- Connects two braces to the clamp that steadies a drone's long lance.
- Clamp: flat underside, 24 mm along the lance and 52 mm across it. Two M5 screws come up through it at 19 mm either side of the lance's centreline. Datum: the point midway between them, on that underside.
- Braces: flattened ends, 3 mm thick and 21 mm wide, each held by an M5 screw. They arrive from behind and below, in one plane that slopes 25° from the lance.
- Their eyes lie 15 mm either side of the centreline, 34 mm behind the datum and 13 mm below it, measured at the middle of the flats.
- Load: 300 N of push from each brace on a hard landing.
- Rain and wash water.
- 60 a year.

Two flat joints, 25° apart, call for a strip with one bend. I cut it from 3.04 mm 5052, which bends without cracking at a 4 mm inside radius, and anodise it against the wash water.

The strip is 56 mm wide, a little more than the clamp. Its flat foot is 29 mm long, with two 5.5 mm holes 15 mm from the bend, and is trapped under the clamp by the clamp's own screws. The tab runs on for 32 mm in the plane of the braces, so they push along it and hardly bend it. The brace's middle lies 3 mm from the tab's, so 600 N gives 1.8 N m, or at most 27 MPa, across the eyes.

The eyes are 6 mm for M5 screws. That bit of play lets the braces go on when lance and landing frame are not quite true to each other. The tab's corners are rounded to 8 mm.

The part in FreeCAD (millimetres):

```python
"""Brace yoke, drawn upside down: Z points down from the clamp's underside, and X back toward the braces.

The origin is where the bend starts, 15 mm behind the brief's datum.
"""

import FreeCAD as App
import Part
from FreeCAD import Vector

Y = Vector(0, 1, 0)
Z = Vector(0, 0, 1)
CLEAR = {3: 3.4, 4: 4.5, 5: 5.5, 6: 6.6}  # ISO 273 clearance holes
LANCE_CLAMP_HOLES = (-19, 19)
BRACE_SLOPE = 25
BRACE_Y = (180, 15)
STRIP_T, STRIP_R, TAB_L, TAB_HOLE = 3.04, 4, 32, 20


def at(place, *point):
    """A point of a placed piece, in the coordinates that it is placed in."""
    return place.multVec(Vector(*point))


def way(place, direction=Z):
    return place.Rotation.multVec(direction)


def tab(angle):
    """Where the tab of a bent strip starts."""
    return App.Placement(Vector(0, 0, 0), App.Rotation(Y, -angle), Vector(0, 0, STRIP_T + STRIP_R))


def hole(shape, d, start, axis, depth):
    return shape.cut(Part.makeCylinder(d / 2, depth, start, axis))


def both(half):
    return -half, half


def bent_strip(width, foot, angle, holes):
    """A strip that lies along -X and is bent up into a tab for the braces."""
    place, middle = tab(angle), tab(angle / 2)
    side = -width / 2
    bottom = [Vector(-foot, side, 0), Vector(0, side, 0), at(place, 0, side, 0), at(place, TAB_L, side, 0)]
    top = [Vector(-foot, side, STRIP_T), Vector(0, side, STRIP_T),
           at(place, 0, side, STRIP_T), at(place, TAB_L, side, STRIP_T)]
    section = Part.Wire([
        Part.LineSegment(bottom[0], bottom[1]).toShape(),
        Part.Arc(bottom[1], at(middle, 0, side, 0), bottom[2]).toShape(),
        Part.LineSegment(bottom[2], bottom[3]).toShape(),
        Part.LineSegment(bottom[3], top[3]).toShape(),
        Part.LineSegment(top[3], top[2]).toShape(),
        Part.Arc(top[2], at(middle, 0, side, STRIP_T), top[1]).toShape(),
        Part.LineSegment(top[1], top[0]).toShape(),
        Part.LineSegment(top[0], bottom[0]).toShape(),
    ])
    strip = Part.Face(section).extrude(Y * width)

    # Round the corners at the end of the tab
    corners = [at(place, TAB_L, y, STRIP_T / 2) for y in both(width / 2)]
    strip = strip.makeFillet(8, [e for e in strip.Edges
                                 if any(e.CenterOfMass.distanceToPoint(c) < 0.01 for c in corners)])
    for y in holes:
        strip = hole(strip, 6, at(place, TAB_HOLE, y, 0), way(place), STRIP_T)
    return strip


def make_brace_yoke():
    yoke = bent_strip(56, 29, BRACE_SLOPE, both(BRACE_Y[1]))
    for y in LANCE_CLAMP_HOLES:
        yoke = hole(yoke, CLEAR[5], Vector(-15, y, 0), Z, STRIP_T)
    return yoke


result = make_brace_yoke()
Part.show(result)
```
